This drum carries the ten inserts of a right-hand face mill; 300 a year. Datum: rear face centre, z forward. Arbor: 38.1 mm spigot, bore at least 25 deep; 15.875 mm keys, slot 9.5 to 10 deep; 3/4-16 cap screw, head 28.6 by 19.05. Inserts: 12.7 mm square, 4.76 thick, 15° relief, cutting corners 36° apart at radius 76.2, z 60.3, tilted 10° axially and 2° sideways. From each corner: a 7° wedge, 9.3 wide and 9 high, starts 5.8 in and 7 down, on an M6 screw, 5.1 ahead of the insert, that dips 6° and enters the drum 11.3 further in; an M5 screw, head 8.5 by 7 and crowned to 20 mm radius, meets the lower flank 6.1 in, 1.8 behind its edge, leaning 4° both ways, and is turned by a side pin. Each insert brings 2,400 N of cutting force, 1,000 N of feed force inward, 600 N axial and 13 kN of clamping. Hot chips leave ahead of it.

Ten seats must agree with one bore, so I turn the drum from heat-treated 42CrMo4 bar, grind the bore and rear face, and cut every pocket from those two faces on five axes. Nitriding hardens the pocket end against the clamping pressure.

The height adds up from the mount: 26 mm of bore, a 10 mm web, an 18 mm counterbore and a 4 mm front recess give 58 mm. The edges stand 2.3 mm ahead, and the cap screw's head stays 2.95 mm below the front.

The drum is 150 mm across at the rear and tapers 2° towards the front. Chips get a ball-ended gullet of 15 mm radius, 5.5 mm deep. A 2 mm relief hole runs between seat and inner wall, set 0.6 mm into the wall to spare the seat.

The wedge recess has 2.5 mm corners for an end mill and leaves 2 mm under the wedge. A 13 by 6.5 mm window lets the pin swing.

The model, in CadQuery:

```python
"""Body."""

from math import radians, tan
import cadquery as cq

CUT_D, HEIGHT, STATIONS = 152.4, 60.3, 10
AXIAL_RAKE, LEAD = 10, 2
FIRST_STATION = -21  # degrees from the drive slot
BODY_D, BODY_H, REAR_CHAMFER, RIM_CHAMFER = 150, 58, 1, 0.3
BAND_Z, BAND_W, BAND_DEPTH, BAND_RAMP = 14.5, 6.5, 0.4, 0.8
DISH_D, DISH_DEPTH = 109, 4
GULLET_R, GULLET_DEPTH, GULLET_Z, GULLET_AHEAD, GULLET_LEAN = 15, 5.5, 39, 8, 6
SCOOP_DEPTH, SCOOP_L, SCOOP_AHEAD, SCOOP_RISE = 3, 26, 10, 5
BORE_D, BORE_DEPTH, BORE_CHAMFER = 38.1, 26, 1
UNDERCUT_D, UNDERCUT_W = 39, 2  # run-out for the grinding wheel
BOLT_D, BOLT_CHAMFER, CBORE_DEPTH = 20.5, 0.6, 18  # the chamfer clears the fillet under the screw's head
CBORE_D, CBORE_CHAMFER = 30, 1
SLOT_W, SLOT_DEPTH, SLOT_R = 16.05, 9.6, 0.5  # right across the rear face
INSERT_L = 12.7
INSERT_T = 4.76
RELIEF = 15
CORNER_D, CORNER_IN = 2, 0.6  # relief hole between seat and inner wall, set into the wall to spare the seat
WEDGE_W = 9.3
WEDGE_L = 9.3
WEDGE_IN, WEDGE_DOWN = 5.8, 7  # from the cutting corner
WEDGE_BACK = 4.2
WEDGE_ANGLE = 7
WEDGE_DIP = 6
RECESS_W, RECESS_BELOW, RECESS_R, WEDGE_GAP = 9, 12, 2.5, 2
SCREW_D = 6
SCREW_PITCH = 1
SCREW_TAPPED, SCREW_DRILLED, SCREW_CSK_D = 11, 13, 6.4
ADJ_D, ADJ_PITCH, ADJ_TAPPED, ADJ_DRILLED = 5, 0.8, 18, 19.2
ADJ_IN, ADJ_BEHIND = 6.1, 1.8  # from the side edge and the spare edge to where its crown touches the insert's flank
ADJ_LEAN, ADJ_SPLAY = 4, 4  # off square to that flank: its head passes ahead of the seat, and its thread starts deep in the wall
CROWN_R = 20
WINDOW_W, WINDOW_L, WINDOW_IN, WINDOW_BEHIND, WINDOW_DOWN = 6.5, 13, 13, 2.7, 16.2
SPOT_D, SPOT_DEPTH, SPOT_L = 9, 7.8, 18  # way in for the head
DRILL_POINT = 140
CLEAR = 10  # how far a cut runs on into the air
X, Y, Z = (1, 0, 0), (0, 1, 0), (0, 0, 1)


def pos(x=0, y=0, z=0):
    return cq.Location((x, y, z))


def rot(axis, angle):
    return cq.Location((0, 0, 0), axis, angle)


BAND_TOP, DISH_Z = BAND_Z + BAND_W, BODY_H - DISH_DEPTH
FRONT_D = BODY_D - 2 * (BODY_H - BAND_TOP) * tan(radians(LEAD))
FLANK_IN = INSERT_T * tan(radians(RELIEF))
SEAT_OUTLINE = [(FLANK_IN - INSERT_L, -INSERT_T), (CLEAR, -INSERT_T), (CLEAR, INSERT_T), (-INSERT_L - FLANK_IN, INSERT_T)]
WEDGE_FACE = WEDGE_BACK - WEDGE_W
YZ = cq.Location(cq.Plane.named("YZ"))
STATION = rot(Z, FIRST_STATION) * pos(CUT_D / 2, 0, HEIGHT) * rot(X, -AXIAL_RAKE) * rot(Y, -LEAD)
SEAT_FLOOR = STATION * pos(z=-WINDOW_DOWN)
SEAT_CORNER = STATION * pos(FLANK_IN - INSERT_L, -INSERT_T)
CORNER_AT = SEAT_CORNER * pos(x=-CORNER_IN)
WEDGE_AT = (STATION * pos(-WEDGE_IN, 0, -WEDGE_DOWN) * rot(Y, -WEDGE_DIP) * rot(Z, WEDGE_ANGLE)
            * pos(y=-WEDGE_FACE) * rot(Y, 90))
RECESS_AT = WEDGE_AT * pos(z=-WEDGE_L - WEDGE_GAP)
FLANK_AT = STATION * pos(-ADJ_IN, 0, -INSERT_L) * rot(X, -RELIEF) * pos(y=-ADJ_BEHIND)
ADJ_AT = FLANK_AT * pos(z=-CROWN_R) * rot(X, -ADJ_LEAN) * rot(Y, -ADJ_SPLAY) * pos(z=CROWN_R)
SPOT_AT = ADJ_AT * pos(z=-SPOT_DEPTH)
WINDOW_FLOOR = STATION * pos(-WINDOW_IN, -WINDOW_BEHIND, -WINDOW_DOWN) * rot(X, -RELIEF - ADJ_LEAN) * YZ
GULLET_AT = (rot(Z, FIRST_STATION + GULLET_AHEAD) * pos(BODY_D / 2 - GULLET_DEPTH + GULLET_R, 0, GULLET_Z)
             * rot(X, -GULLET_LEAN))
SCOOP_AT = (rot(Z, FIRST_STATION + SCOOP_AHEAD) * pos(BODY_D / 2, 0, BODY_H - SCOOP_DEPTH + GULLET_R)
            * rot(Y, SCOOP_RISE) * pos(x=-SCOOP_L) * YZ)


def drill_tip(d):
    return d / 2 / tan(radians(DRILL_POINT / 2))


def tapped_hole(d, pitch, tapped, drilled):
    core = d - pitch
    return (
        cq.Workplane("XZ")
        .polyline([(0, 0), (0, -drilled - drill_tip(core)), (core / 2, -drilled), (d / 2, -tapped), (d / 2, 0)])
        .close()
        .revolve(360, (0, 0, 0), (0, 1, 0))
        .val()
    )


def station_room():
    """All that one station takes out of the body."""
    # Ball-ended gullet up the side, and its scoop across the front rim
    room = (
        cq.Workplane(cq.Plane(GULLET_AT * rot(X, 90)))
        .moveTo(0, -GULLET_R)
        .threePointArc((GULLET_R * 0.6, -GULLET_R * 0.8), (GULLET_R, 0))
        .lineTo(GULLET_R, BODY_H)
        .lineTo(0, BODY_H)
        .close()
        .revolve(360, (0, 0, 0), (0, 1, 0))
    )
    room = room.union(cq.Workplane(cq.Plane(SCOOP_AT)).circle(GULLET_R).extrude(SCOOP_L + CLEAR))
    # Seat and inner wall
    room = room.union(cq.Workplane(cq.Plane(SEAT_FLOOR)).polyline(SEAT_OUTLINE).close().extrude(INSERT_L + CLEAR))
    room = room.union(cq.Workplane(cq.Plane(CORNER_AT)).circle(CORNER_D / 2).extrude(-INSERT_L))
    # Wedge recess, open to the front
    outline = cq.Sketch().rect(2 * RECESS_BELOW, RECESS_W).vertices().fillet(RECESS_R)
    room = room.union(
        cq.Workplane(cq.Plane(RECESS_AT * pos(y=WEDGE_BACK - RECESS_W / 2)))
        .placeSketch(outline)
        .extrude(WEDGE_L + CLEAR)
    )
    room = room.union(tapped_hole(SCREW_D, SCREW_PITCH, SCREW_TAPPED, SCREW_DRILLED).moved(RECESS_AT))
    csk_r = SCREW_CSK_D / 2
    room = room.union(cq.Solid.makeCone(0, csk_r, csk_r, cq.Vector(0, 0, -csk_r)).moved(RECESS_AT))
    # Window for the adjusting screw, whose hole breaks out of the wall as a teardrop
    room = room.union(cq.Workplane(cq.Plane(WINDOW_FLOOR)).slot2D(WINDOW_L, WINDOW_W).extrude(INSERT_L))
    room = room.union(cq.Workplane(cq.Plane(SPOT_AT)).circle(SPOT_D / 2).extrude(SPOT_L))
    return room.union(tapped_hole(ADJ_D, ADJ_PITCH, ADJ_TAPPED, ADJ_DRILLED).moved(SPOT_AT))


r, band = BODY_D / 2, BODY_D / 2 - BAND_DEPTH
cbore_z = DISH_Z - CBORE_DEPTH
room = station_room()
profile = [
    # Drum with its marking band and front dish
    (r - REAR_CHAMFER, 0), (r, REAR_CHAMFER),
    (r, BAND_Z), (band, BAND_Z + BAND_RAMP), (band, BAND_TOP - BAND_RAMP), (r, BAND_TOP),
    (FRONT_D / 2, BODY_H - RIM_CHAMFER), (FRONT_D / 2 - RIM_CHAMFER, BODY_H),
    (DISH_D / 2, BODY_H), (DISH_D / 2 - DISH_DEPTH, DISH_Z),
    # Seat of the retaining screw
    (CBORE_D / 2 + CBORE_CHAMFER, DISH_Z), (CBORE_D / 2, DISH_Z - CBORE_CHAMFER), (CBORE_D / 2, cbore_z),
    (BOLT_D / 2 + BOLT_CHAMFER, cbore_z), (BOLT_D / 2, cbore_z - BOLT_CHAMFER), (BOLT_D / 2, BORE_DEPTH),
    # Arbor bore
    (UNDERCUT_D / 2, BORE_DEPTH), (UNDERCUT_D / 2, BORE_DEPTH - UNDERCUT_W), (BORE_D / 2, BORE_DEPTH - UNDERCUT_W),
    (BORE_D / 2, BORE_CHAMFER), (BORE_D / 2 + BORE_CHAMFER, 0),
]
body = cq.Workplane("XZ").polyline(profile).close().revolve(360, (0, 0, 0), (0, 1, 0))
# Drive slot
body = body.cut(cq.Workplane().box(2 * BODY_D, SLOT_W, 2 * SLOT_DEPTH).edges("|X").fillet(SLOT_R))
for i in range(STATIONS):
    body = body.cut(room.rotate((0, 0, 0), (0, 0, 1), i * 360 / STATIONS))

result = body
```
